- Moves the sliding finger of a small gripper along a steel M6 x 1 lead screw.
- Datum: the screw's axis at the carriage's rear face, the side away from the object gripped.
- The carriage is 3 mm aluminium with an 8.5 mm reamed hole. The nut must neither turn nor shift in it.
- Guide bushes with 9 mm flanges sit 10.5 mm to either side, on the rear face. At full opening an end plate comes within 3 mm of that face.
- On the front, the nut of one bush stands beside the hole and leaves a radius of 4.7 mm free.
- Load: in a grip the nut pushes the carriage forward with about 80 N, and 130 N in a stall. At full opening it can pull back as hard.
- Motion: up to 400 rpm over 86 mm, greased, in a dry room.
- Make five a year.

Steel turns in this thread under load at every grip, which calls for phosphor bronze. The nut is turned and tapped in one piece.

- **Flange:** 11 mm across and 2.5 mm thick, on the rear face. In a grip it bears on the carriage, so the press fit doesn't carry the thrust; the fit takes only the pull at full opening. It clears the bush flanges by 0.5 mm and the end plate by the same.
- **Body:** 8.53 mm, pressed into the 8.5 mm hole, which keeps the nut from turning. It runs 1.5 mm past the carriage to gain thread and still clears the bush nut.
- **Thread:** 7 mm long, so seven turns share the load. At 130 N the pressure on the flanks is about 2 MPa.

The model, in CadQuery:

```python
"""Lead nut.

z = 0 is the free face of the flange, and z runs toward the object gripped. The brief's datum, the carriage's rear face, lies at z = 2.5.
"""

import cadquery as cq

LEAD_IN = 0.2
PRESS = 0.03
LEAD_SCREW = 6
NUT, NUT_FLANGE, NUT_FLANGE_T, NUT_H = 8.5, 11, 2.5, 7

result = (
    cq.Workplane("XY")
    .circle(NUT_FLANGE / 2)
    .extrude(NUT_FLANGE_T)
    .faces(">Z").edges().chamfer(LEAD_IN)
    .faces(">Z").workplane()
    .circle((NUT + PRESS) / 2)
    .extrude(NUT_H - NUT_FLANGE_T)
    .faces(">Z").workplane()
    .hole(LEAD_SCREW)
    .faces("<Z or >Z").edges().chamfer(LEAD_IN)
)
```
